- Houses the forward cameras and headlight of an outdoor robot and keeps rain off them.
- Datum: middle plane, front axle line, ground; y runs rearward.
- Seat: a surface rising rearward at 23°, 535 mm high at y = −34. Four M6 screws stand square to it, 90 mm apart across and 80 mm up the slope, round a 40 mm cable passage at y = 77.
- An upright sensor panel stands at y = −12, from 553 to 865 mm high, 304 mm wide at the foot and 170 at the top. Cameras reach back to y = 49.
- The panel's carrier is sealed inside the front opening by a bead 8 mm wide.
- A satellite antenna sits on the roof under a cap that is bonded down all round; its lead is 3 mm thick and goes through the roof under that cap.
- IP65; sun. At most 1,000 mm high. 100 a year.

One formed skin with a single opening has no seams to leak, so I form the hood from ASA over a plug, with a wall of 3 mm on average. The sheet must start 6 mm thick: in a frame of 450 × 500 mm its 0.23 m² stretch to about 0.45 m², of which 0.34 m² are the hood. The back, which meets the plug first, stays thicker, and the sides get thinner.

The opening is cut in one plane that leans 16° forward. The roof's edge then overhangs the panel by about 130 mm and keeps rain and high sun off the lenses.

The plug pulls out square to that opening. Seen from there the floor closes by 7°, the roof by about 20° and the sides by 1 to 5°, so everything has draft. The back slopes at 35° and still leaves room behind the cameras.

At the opening the skin is about 350 mm wide below and narrows to the roof at 924 mm, following the panel with room for its seal.

Holes are drilled in a jig: four of 6.6 mm and one of 40 mm in the floor, and one of 10 mm in the roof, just behind the antenna.

The part in build123d (millimetres):

```python
"""Hood. Its points are given from the brief's datum, but the part lies in its opening's frame: the origin is the middle of the opening's lower edge
(y = -34, 535 high), y runs down the opening, and z square to it into the hood."""

import functools
import itertools
import math
from build123d import *

WALL = 3
APRON_BOND = 0.23
RAMP_Y, RAMP_Z, RAMP_ANGLE = -46, 526, 23
MOUTH_Y, MOUTH_LEAN = -34, 16
HOOD_FIX, HOOD_FIX_X, HOOD_FIX_PITCH = 135, 45, 80  # up the ramp from its foot
PLUG_HOLE = 40
ANTENNA_Y = -48
HOOD_PLATE_T = 8
CLEAR = {3: 3.4, 4: 4.5, 5: 5.5, 6: 6.6, 8: 9, 10: 10.2}
X = Vector(1, 0, 0)
Z = Vector(0, 0, 1)
BOTH = (1, -1)


def sin(degrees):
    return math.sin(math.radians(degrees))


def cos(degrees):
    return math.cos(math.radians(degrees))


def on(plane, x=None, y=None, z=None):
    """The point of a plane that has the two given coordinates."""
    given, normal = (x, y, z), tuple(plane.z_dir)
    rest = plane.origin.dot(plane.z_dir) - sum(g * n for g, n in zip(given, normal) if g is not None)
    return Vector(*(rest / n if g is None else g for g, n in zip(given, normal)))


RAMP = Plane((0, RAMP_Y, RAMP_Z), X, (0, -sin(RAMP_ANGLE), cos(RAMP_ANGLE)))
HOOD_FLOOR = RAMP.offset(WALL + APRON_BOND)
MOUTH = Plane(on(HOOD_FLOOR, 0, MOUTH_Y), X, (0, cos(MOUTH_LEAN), sin(MOUTH_LEAN)))
HOOD_BACK = Plane((0, 48, 903), X, (0, cos(35), sin(35)))
HOOD_PLATE = RAMP.location * Pos(0, HOOD_FIX, -WALL - HOOD_PLATE_T)
HOOD_HOLES = [Pos(x * HOOD_FIX_X, y * HOOD_FIX_PITCH / 2) for x in BOTH for y in BOTH]


def bore(start, way, d, depth):
    return Solid.make_cylinder(d / 2, depth, Plane(start, z_dir=way))


def cut(*solids, frame=None):
    """Takes solids from the piece that is being built; frame is the piece's own place, if they stand in the robot's."""
    add([frame.inverse() * s if frame else s for s in solids], mode=Mode.SUBTRACT)


def tightened(points, crisp):
    """Two more points beside each corner that crisp names, so that it is rounded over that length only."""
    out = []
    for k, p in enumerate(points):
        beside = [p + (q - p) * min(2 * crisp[k] / (q - p).length, 0.45) for q in (points[k - 1], points[(k + 1) % len(points)])] if k in crisp else []
        out += [beside[0], p, beside[1]] if beside else [p]
    return out


def net(rings, frame, rows, columns, mirrored=True):
    """The rings in the cover's own frame. rows, columns: the crisp corners and their radii. Mirrored rings are given for x >= 0."""
    rings = [[Vector(p) for p in points] for points in rings]
    if mirrored:
        count = 2 * len(rings[0]) - 2
        rings = [points + [Vector(-p.X, p.Y, p.Z) for p in points[-2:0:-1]] for points in rings]
        columns = columns | {count - k: r for k, r in columns.items()}
    rings = [tightened([frame.to_local_coords(p) for p in points], columns) for points in rings]
    return [list(points) for points in zip(*(tightened(line, rows) for line in zip(*rings)))]


def inset(rings, depth):
    """The net that lies depth further in, with its rim on z = 0."""
    count = len(rings[0])
    normals = [[(b[(j + 1) % count] - a[j]).cross(b[j] - a[(j + 1) % count]).normalized() for j in range(count)] for a, b in zip(rings, rings[1:])]
    inward = -depth if normals[-1][0].Z * rings[-1][0].Z > 0 else depth
    steps = {}
    for i, j in itertools.product(range(len(rings)), range(count)):
        round_it = [row[k] for row in normals[max(i - 1, 0) : i + 1] for k in (j - 1, j)]
        steps[i, j] = sum(round_it, Vector()).normalized() * inward
        for _ in range(4):
            steps[i, j] += sum((n * (inward - n.dot(steps[i, j])) for n in round_it), Vector()) / len(round_it)
    out = [[p + steps[i, j] for j, p in enumerate(points)] for i, points in enumerate(rings)]
    inner = list(itertools.product(range(1, len(rings) - 1), range(count)))
    for i, j in steps:  # a corner's radius shrinks with the depth
        for beside in ([(i, (j - 1) % count), (i, (j + 1) % count)], [(i - 1, j), (i + 1, j)]):
            if all(key in steps for key in beside):
                before, after = ((rings[a][b] - rings[i][j]).normalized() for a, b in beside)
                if before.dot(after) < -0.999999:
                    out[i][j] -= after * sum((steps[key] - steps[i, j]).dot(after) for key in beside) * 0.9
    for i, j in inner:  # the wall keeps its thickness in the corners
        (point, normal), (below, _) = patch_middle(rings, i, j), patch_middle(out, i, j)
        if abs(excess := (below - point).dot(normal) - inward) > 0.1:
            out[i][j] -= normal * excess
    out[0] = [p + (q - p) * (p.Z / (p.Z - q.Z)) for p, q in zip(*out[:2])]
    return out


def patch_middle(rings, i, j):
    """Point and normal of the surface over a point of its net."""
    rows = [[points[(j + k) % len(points)] for k in (-1, 0, 1)] for points in rings[i - 1 : i + 2]]
    down, across = ([(a + b * 6 + c) / 8 for a, b, c in lines] for lines in (rows, zip(*rows)))
    return (down[0] + down[1] * 6 + down[2]) / 8, (down[2] - down[0]).cross(across[0] - across[2]).normalized()


def surface(rings):
    """The faces over a net with its cap, and their rim."""
    count, last = len(rings[0]), len(rings) - 2
    arcs = [[((row[j - 1] + row[j]) / 2, row[j], (row[j] + row[(j + 1) % count]) / 2) for j in range(count)] for row in rings]
    faces = []
    for i in range(1, last + 1):
        for before, here, after in zip(*arcs[i - 1 : i + 2]):
            start = before if i == 1 else [(p + q) / 2 for p, q in zip(before, here)]
            end = after if i == last else [(p + q) / 2 for p, q in zip(here, after)]
            faces.append(Face.make_bezier_surface([start, here, end]))
    rim, cap = (Wire([Edge.make_bezier(*arc) for arc in arcs[k]]) for k in (0, -1))
    return faces + [Face(cap)], rim


def closed(faces):
    solid = Solid(Shell(faces))
    return solid if solid.volume > 0 else Solid(solid.wrapped.Reversed())


def skin(rings, depth=0, wall=WALL):
    """A cover of one wall, whose outside lies depth under the net."""
    (outer, rim), (inner, hole) = surface(inset(rings, depth)), surface(inset(rings, depth + wall))
    return closed([*outer, *inner, Face(rim, [hole])])


HOOD_BORES = [*((HOOD_PLATE * p, CLEAR[6]) for p in HOOD_HOLES), (HOOD_PLATE, PLUG_HOLE)]


def hood_fixings():
    """The holes for the hood's four screws and its cables, through the floor."""
    return [place * bore((0, 0, 0), Z, d, 20) for place, d in HOOD_BORES]


HOOD_CORNERS = {1: 10, 3: 20}
ANTENNA_LEAD = Vector(0, ANTENNA_Y + 34, 915)  # through the roof


def hood_edges():
    """Half of the hood's mouth and of its rear edge, from the floor's middle to the roof's."""
    mouth = [MOUTH.origin, MOUTH.origin + X * 176, *(on(MOUTH, x=x, z=z) for x, z in ((155, 725), (105, 910), (0, 924)))]
    back = [on(HOOD_FLOOR, 0, 187), on(HOOD_FLOOR, 156, 178), *(on(HOOD_BACK, x=x, z=z) for x, z in ((146, 722), (101, 898), (0, 908)))]
    return mouth, back


@functools.cache
def hood_net():
    knee = [on(HOOD_BACK, x=x, z=z) for x, z in ((0, 706), (96, 708), (92, 760), (60, 858), (0, 862))]
    flat = [on(HOOD_BACK, x=x, z=z) for x, z in ((0, 760), (45, 760), (42, 790), (30, 825), (0, 826))]
    return net([*hood_edges(), knee, flat], MOUTH, {1: 22}, HOOD_CORNERS)


with BuildPart() as hood:
    add(skin(hood_net()))
    cut(*hood_fixings(), bore(ANTENNA_LEAD - Z * 20, Z, 10, 30), frame=MOUTH.location)

result = hood.part
```
